The drive axle of a floor robot lies in half-round bearings on the underside of a swivelling carrier. We need the piece that closes it from below, keeps the axle in when the robot is lifted or dropped, and keeps fluff off the bevel pinion.

From the axle's centre, x along the axle, heights upward:
- The carrier's underside is at 0. It is a disc of 16.5 mm radius cut to 22.6 mm wide, with its bearing walls at x = 9.9 to 11.3 on both sides.
- Two bosses, 5.2 mm across, stand down to -0.6 at y = ±12.5, with pilots for 2.6 x 8 tapping screws.
- The axle is 3 mm across. Its pinion is 12.4 mm across and ends at x = 9.5.
- The wheel hubs start at x = ±11.6.
- The floor is at -13, and nothing may hang below -10.

A stalled motor pushes the axle down with about 6 N. It must come off for cleaning. 100,000 a year.

Most of this part is a 2 mm plate with the carrier's outline, which keeps it clear of the hubs. The pinion reaches 6.2 mm below the axle's centre, so the middle drops into a trough 6.8 mm deep, 0.6 mm clear of the teeth. With a 1.4 mm wall its underside is at -8.2 mm, 4.8 mm above the floor. The trough's lower edges are rounded, to slide over whatever lies there.

Its end walls carry the lower halves of the 3.2 mm bearings, right under the carrier's halves. The 6 N of a stall is small there; a dropped parcel is the harder case, which is why I take tough nylon.

Shallow recesses, 5.4 mm across and 0.6 mm deep, fit over the carrier's bosses, so the bearing halves line up before the screws go in. Their sides slope by 10 degrees to lead the bosses in. Two 2.9 mm holes take the screws, and undoing them frees the axle.

It is moulded, parted on the axle's plane, with no slide.

CAD program (build123d, mm):

```python
"""Turret cap."""

import math
from build123d import *

DRAFT = 0.6
CLEAR_D = 2.9
BOSS_D = 5.2
AXLE_D = 3
PLAY = 0.2
CARRIER_R = 16.5
CARRIER_W = 22.6
CARRIER_WALL = 1.5
CAP_T, CAP_HUMP_R, CAP_PILOT, CAP_SCREWS = 2, 6.8, 0.6, [(0, -12.5), (0, 12.5)]


def lean(height, degrees=DRAFT):
    return abs(height) * math.tan(math.radians(degrees))


def turned(*corners):
    """A solid of revolution about Z, from its (r, z) corners."""
    with BuildPart() as solid:
        with BuildSketch(Plane.XZ):
            Polygon(*corners, align=None)
        revolve(axis=Axis.Z)
    return solid.part


def post(d, root, tip, draft=DRAFT):
    """A drafted round post or core pin, d across at its tip."""
    return turned((0, root), (d / 2 + lean(tip - root, draft), root), (d / 2, tip), (0, tip))


def block(length, width, root, tip, r=0, draft=DRAFT):
    """A drafted block, rib or pocket, length by width at its tip."""
    with BuildPart() as solid:
        for z, grow in ((root, lean(tip - root, draft)), (tip, 0)):
            with BuildSketch(Plane.XY.offset(z)):
                if r and 2 * r >= width:
                    SlotOverall(length + 2 * grow, width + 2 * grow)
                elif r:
                    RectangleRounded(length + 2 * grow, width + 2 * grow, r + grow)
                else:
                    Rectangle(length + 2 * grow, width + 2 * grow)
        loft(ruled=True)
    return solid.part


def carrier_form(inset, root, tip, draft=DRAFT):
    return post(2 * (CARRIER_R - inset), root, tip, draft) & block(CARRIER_W - 2 * inset, 3 * CARRIER_R, root, tip, draft=draft)


def axle_bearing():
    return Rot(Y=90) * post(AXLE_D + PLAY, -CARRIER_R, CARRIER_R, 0)


def cap_hump(grow):
    """The trough round the bevel pinion: its room, or grown by a wall its outside."""
    r = CAP_HUMP_R + grow
    trough = block(CARRIER_W - 2 * CARRIER_WALL - 0.2 + 2 * grow, 2 * r, 0, -r)
    return trough.fillet(r - 1.8, trough.edges().group_by(Axis.Z)[0].filter_by(Axis.X))


with BuildPart() as cap:
    add(carrier_form(0, 0, -CAP_T, 0))
    add(cap_hump(CARRIER_WALL - 0.1))
    add(cap_hump(0), mode=Mode.SUBTRACT)
    with Locations(CAP_SCREWS):
        add(post(BOSS_D + PLAY, 0, -CAP_PILOT, 10), mode=Mode.SUBTRACT)
        Hole(CLEAR_D / 2)
    add(axle_bearing(), mode=Mode.SUBTRACT)

result = cap.part
```
